When a robot vacuum's fan stops, dust must not fall back out of the bin through its inlet. Design the non-return flap for the inside of the bin's rear wall.

The port is 28 mm wide and 12 mm high. Measure from its lower edge: the wall is flat and free from 5 mm below to 20 mm above, and for 3.5 mm on both sides. The flap has to open inward by about 60° under the air stream, with up to 12 kPa of suction available, and close by itself. The bin has 50 mm of free depth behind it.

It meets dust, hair and grit, and the user may rinse the bin. 200,000 a year.

A hinged door would have a pin for hair to wind round. A single piece of thin rubber sheet is hinge, door and seal at once.

The flap is a plain rectangle, 34 × 21 mm, die cut from 0.5 mm sheet. It laps the port by 3 mm at both sides and below, so it still covers the edge if it is glued slightly askew. Above the port it runs on for 6 mm. The top 4.5 mm are glued to the wall, and the strip just below them bends.

The moving part is 34 × 16.5 × 0.5 mm = 280 mm³, about 0.3 g, so the air stream has little to lift. Its own spring and weight close it again. Open by 60°, it reaches about 14 mm into the bin. Whether it still lies flat after long use with grit has to be tested. The corners are rounded by 1 mm.

CAD program (build123d, mm):

```python
"""Inlet flap, in its place in the robot: z is the height above the floor, the port's lower edge lies at z = 56.5, and the inside of the bin toward -y."""

import math
from build123d import *

DRAFT = 0.6
RADIUS = 175
BAY_TOP = 38.2
BIN_REAR = -54.6
BIN_TOP = 83
BIN_WALL = 1.8
FLAP = (34, 21, 0.5)
FLAP_Z = 64
INLET = (-66.5, -38.5, 56.5, 68.5)


def outline(*corners):
    """A polygon; a third number rounds that corner, with an arc below RADIUS and with a parabola from there on."""
    if sum(a[0] * b[1] - a[1] * b[0] for a, b in zip(corners, corners[1:] + corners[:1])) < 0:
        corners = corners[::-1]
    points, runs = [Vector(c[0], c[1]) for c in corners], []
    for k, corner in enumerate(corners):
        here = points[k]
        back, on = (points[k - 1] - here).normalized(), (points[(k + 1) % len(points)] - here).normalized()
        if len(corner) > 2 and corner[2]:
            half = math.radians(back.get_angle(on)) / 2
            leg, sag = corner[2] / math.tan(half), corner[2] / math.sin(half) - corner[2]
            runs.append([here + back * leg, here + (back + on).normalized() * sag * (corner[2] < RADIUS), here + on * leg])
        else:
            runs.append([here])
    edges = []
    for corner, run, following in zip(corners, runs, runs[1:] + runs[:1]):
        if len(run) > 1:
            edges.append(Edge.make_three_point_arc(*run) if corner[2] < RADIUS else Edge.make_bezier(*run))
        if (following[0] - run[-1]).length > 1e-6:
            edges.append(Edge.make_line(run[-1], following[0]))
    return upward(Face(Wire(edges)))


def upward(face):
    return face if face.normal_at().Z > 0 else -face


def slab(x0, x1, y0, y1, r=0):
    return outline((x0, y0, r), (x1, y0, r), (x1, y1, r), (x0, y1, r))


def tile(w, h, r=0, at=(0, 0), turn=0):
    return Pos(at[0], at[1]) * Rot(0, 0, turn) * slab(-w / 2, w / 2, -h / 2, h / 2, r)


def drafted(face, z0, z1, draft=DRAFT, on=Plane.XY):
    """The face drawn from z0 to z1, narrowing on the way."""
    rise = Vector(0, 0, abs(z1 - z0))
    solid = Solid.extrude_taper(face, rise, draft) if draft else Solid.extrude(face, rise)
    return on * Pos(0, 0, z0) * (solid if z1 > z0 else solid.mirror(Plane.XY))


def pad(faces, z0, z1, draft=DRAFT, on=Plane.XY, mode=Mode.ADD):
    add([drafted(face, z0, z1, draft, on) for face in (faces if isinstance(faces, list) else [faces])], mode=mode)


def flare(height):
    """What draft adds to a diameter over that height."""
    return 2 * abs(height) * math.tan(math.radians(DRAFT))


BIN_FLARE = flare(BIN_TOP - BAY_TOP) / 2
BIN_MOUTH = BIN_FLARE - BIN_WALL


def flap_plane():
    """The inside of the bin's rear wall, at the middle of the flap."""
    return Plane(Pos((INLET[0] + INLET[1]) / 2, BIN_REAR + BIN_MOUTH, BIN_TOP) * Rot(-DRAFT, 0, 0) * Pos(0, 0, FLAP_Z - BIN_TOP) * Plane.XZ.location)


with BuildPart() as flap:
    pad(tile(*FLAP[:2], 1), 0, FLAP[2], 0, flap_plane())

result = flap.part
```
